- Job: gives a jack screw its hold. The screw pushes a sliding wheel-bearing housing outward to tension a toothed belt, then keeps it there.
- Datum: the axle's nominal middle, on the outer face of a 5 mm aluminium wall.
- Housing: its 10 mm thick flange lies on the wall, edge 53 mm from the axle; it slides 3 mm either way.
- Wall: two M6 nuts pressed in from behind, 64 mm from the axle, 11 mm above and below its height.
- Load: the belt pulls the housing toward this part with up to 4 kN. The housing's own screws share it once tight.
- Room: a wheel rim turns outside. Beyond 16 mm from the wall, stay within 71 mm of the axle.
- Wet, stony surroundings; 20 a year.

The block only has to hold a thread in line with the flange, so I saw it from 6061 bar, 14 × 36 × 15 mm, then drill and tap it. The M6 jack thread runs through the full 14 mm, 6 mm above the wall, which puts the screw's tip on the 10 mm flange. Even if it took all 4 kN, some 170 mm² of thread in shear would see about 24 MPa.

Two 6.6 mm holes, 22 apart, take the fixing screws and leave 4.7 mm of metal beside the jack thread. With its middle 64 mm from the axle, the block's face stands 4 mm off the flange: 3 for the housing's travel and 1 to spare. At 15 mm high it stays under the rim's edge. An M6 × 25 screw then passes wall and nut by about a millimetre.

CAD program (build123d, mm):

```python
"""Jack block."""

from functools import cache
from build123d import *

CLEAR = {2.5: 2.9, 3: 3.4, 4: 4.5, 5: 5.5, 6: 6.6, 8: 9}
JACK_BLOCK = (14, 36, 15)
JACK_HEIGHT = 6
JACK_SCREWS = (-11, 11)
X = Vector(1, 0, 0)
Z = Vector(0, 0, 1)
UP = (Align.CENTER, Align.CENTER, Align.MIN)
CUT = Mode.SUBTRACT


def bosses(points, way, d, length, mode=Mode.ADD):
    add([Solid.make_cylinder(d / 2, length, Plane(p, z_dir=way)) for p in points], mode=mode)


def holes(points, way, d, depth):
    bosses(points, way, d, depth, CUT)


@cache
def make_jack_block():
    """Screwed down on z = 0; its jack screw runs along x. The origin is the middle of the block's foot; the axle lies 64 mm from it, toward +x."""
    length, _, height = JACK_BLOCK
    with BuildPart() as piece:
        Box(*JACK_BLOCK, align=UP)
        holes([(-length / 2, 0, JACK_HEIGHT)], X, 6, length)
        holes([(0, y, 0) for y in JACK_SCREWS], Z, CLEAR[6], height)
    return piece.part


result = make_jack_block()
```
